- The part closes the top of a drone's hub, over six arm roots spaced 60 degrees apart from 30 degrees on.
- From the hub centre, each arm has M5 bolts at 122 and 160 mm, 25.5 mm to each side. Its root block is 62 mm wide and ends at 172 mm.
- Under full lift each arm pushes inward with 4.0 kN in the plane of this part.
- A hexagonal circuit board, 144 mm across flats, lies centred below with its flats facing the arms. It must come out upward while the arms stay bolted; it may be turned on the way.
- Four electronic boxes are stuck on top at 0, 60, 180 and 300 degrees. The nearest starts 81 mm from the centre.
- Sheltered from rain, but damp. 250 are needed a year.

The board has to pass through, so the opening comes first. I make it a hexagon of 156 mm across flats, with corners toward the arms. The board's own corners reach about 83 mm and catch under the flats at 78 mm. Turned by 30 degrees, it lifts out with 6 mm to spare on each side.

What remains is a ring. The outside is a hexagon of 280 mm across flats, also with its corners to the arms, so the band between is 62 mm wide at the flats and gives the boxes their footing. Neighbouring arms put about 4.0 kN of compression into that band: 4,000/(62 x 2) = 32 MPa in 2 mm sheet, before bending of the ring is added. That suits 6061-T6.

Tongues 66 mm wide reach 171 mm, to cover the root blocks to within a millimetre of their ends. The part is laser-cut and anodised, with 5.5 mm bolt holes and 8 mm corner radii.

CAD program (FreeCAD, mm):

```python
"""Upper plate."""

import math

import FreeCAD as App
import Part
from FreeCAD import Vector

ARM_ANGLES = (30, 90, 150, 210, 270, 330)
CLEAR = {3: 3.4, 4: 4.5, 5: 5.5, 6: 6.6}
PLATE_T, PLATE_FLAT, PLATE_TIP, PLATE_TONGUE, PLATE_CORNER = 2, 140, 171, 66, 8
ROOT_BOLT_Y = 25.5
ROOT_BOLTS = [(r, side * ROOT_BOLT_Y) for r in (122, 160) for side in (1, -1)]
HATCH_FLAT = 78


def turned(point, degrees):
    return App.Rotation(Vector(0, 0, 1), degrees).multVec(Vector(*point))


def hexagon(flat):
    corner = flat / math.cos(math.radians(30))
    points = [turned((corner, 0, 0), angle) for angle in ARM_ANGLES]
    wire = Part.makePolygon(points + points[:1])
    return Part.Face(wire).extrude(Vector(0, 0, PLATE_T))


def round_corners(shape):
    upright = [e for e in shape.Edges if e.BoundBox.ZLength > PLATE_T / 2]
    return shape.makeFillet(PLATE_CORNER, upright)


def plate_outline():
    # each bar spans two opposite arms
    bar = Part.makeBox(2 * PLATE_TIP, PLATE_TONGUE, PLATE_T,
                       Vector(-PLATE_TIP, -PLATE_TONGUE / 2, 0))
    bars = [bar.rotated(Vector(0, 0, 0), Vector(0, 0, 1), angle) for angle in ARM_ANGLES[:3]]
    star = round_corners(hexagon(PLATE_FLAT).multiFuse(bars).removeSplitter())
    holes = [Part.makeCylinder(CLEAR[5] / 2, PLATE_T + 2, turned((x, y, -1), angle))
             for angle in ARM_ANGLES for x, y in ROOT_BOLTS]
    return star.cut(holes)


star = plate_outline()
hatch = round_corners(hexagon(HATCH_FLAT))
plate = star.cut(hatch)

result = plate
Part.show(result)
```
